Job: hold the power switch, fuse holder and charging socket under the rear of a small robot's deck, within reach from behind.

Datum is the deck's underside on the centreline, at the rear edge; x right as seen from the front. The deck has 3.4 mm holes at x 20 and 50, 19 mm ahead of the edge, and screws enter from above.

- The snap-in switch needs a 19.2 x 13 mm opening; its rim is 21 mm wide.
- The fuse holder has an M12 neck and a 15 mm head. Its cap stands 7 mm out and its tags reach 28 mm in.
- The charging socket has a 12 mm neck with flats 11 mm apart, and a 13.8 mm flange.

Nothing may stand out behind the deck's edge. A motor lies from x 45 outward, 36 mm ahead of the edge. The floor is 57 mm below; leave 10 mm free. A thumb pushes with 20 N. We build 100 a year, for dry rooms.

The fuse cap sets the depth: the panel's face lies 7 mm inside the deck's edge, so the cap ends flush with it.

The three devices sit in one row, 18 mm below the deck and 25 mm apart, which leaves 7 mm or more between their rims. The plate is 76 mm wide and ends 26 mm above the floor.

Both round openings are 12.3 mm. The socket's has flats 11.3 mm apart, so the socket cannot turn when its nut is tightened or a plug is twisted.

The top folds forward into a 17 mm flange. Its two 4.2 mm holes take self-clinching M3 nuts, because the screws come from above and nobody can hold a loose nut behind the wiring.

A 20 N push 17 mm below the bend gives 340 N mm on 51 mm³, or 7 MPa. Aluminium sheet of 2 mm is ample, laser-cut with all its openings and bent once.

CAD program (build123d, mm):

```python
"""Switch panel.

The origin is the switch's middle on the plate's inner face: at the deck's x 35, 18 mm below the deck and 9 mm ahead of its edge.
Here x runs against the deck's x, so the fuse holder sits nearest the centreline, at the deck's x 10; y points up and z to the rear.
"""

from build123d import *

DECK_TOP = 60
DECK_T = 3
DECK_UNDER = DECK_TOP - DECK_T
CLINCH_HOLE = 4.2
SHEET_T, BEND_R, SHEET_CORNER = 2, 2, 3
PANEL_Z = 39
PANEL_W = 76
PANEL_BELOW = 13
PANEL_FLANGE, PANEL_SCREW_X, PANEL_SCREW_IN = 17, 15, 10
FUSE_X = 25
FUSE_D = 12
SWITCH_X = 0
PANEL_PLAY = 0.3
CHARGE_X = -FUSE_X
CHARGE_NECK = 12
CHARGE_FLATS = 11
ROCKER_CUT = (19.2, 13)


def angle_section(below, rise, flange):
    """A plate on z = 0 from y = -below to rise, where a flange folds back to z = -flange."""
    with BuildSketch(Plane.YZ) as section:
        Polygon((-below, 0), (rise - SHEET_T, 0), (rise - SHEET_T, -flange), (rise, -flange), (rise, SHEET_T), (-below, SHEET_T), align=None)
        fillet(section.vertices().sort_by_distance((rise - SHEET_T, 0, 0))[0], BEND_R)
        fillet(section.vertices().sort_by_distance((rise, SHEET_T, 0))[0], BEND_R + SHEET_T)
    return section.sketch


rise = DECK_UNDER - PANEL_Z
with BuildPart() as panel:
    extrude(angle_section(PANEL_BELOW, rise, PANEL_FLANGE), amount=PANEL_W / 2, both=True)
    fillet(panel.edges().filter_by(Axis.Y).group_by(Axis.Z)[0], SHEET_CORNER)
    fillet(panel.edges().filter_by(Axis.Z).group_by(Axis.Y)[0], SHEET_CORNER)
    with BuildSketch():
        with Locations((CHARGE_X, 0)):  # two flats keep the charge socket from turning
            Circle((CHARGE_NECK + PANEL_PLAY) / 2)
            Rectangle(2 * CHARGE_NECK, CHARGE_FLATS + PANEL_PLAY, mode=Mode.INTERSECT)
        with Locations((SWITCH_X, 0)):
            Rectangle(*ROCKER_CUT)  # standard cut-out of a 21 x 15 rocker switch
        with Locations((FUSE_X, 0)):
            Circle((FUSE_D + PANEL_PLAY) / 2)
    extrude(amount=SHEET_T, mode=Mode.SUBTRACT)
    with Locations(*[Location((side * PANEL_SCREW_X, rise, -PANEL_SCREW_IN), (-90, 0, 0)) for side in (-1, 1)]):
        Hole(CLINCH_HOLE / 2, 2 * SHEET_T)

result = panel.part
```
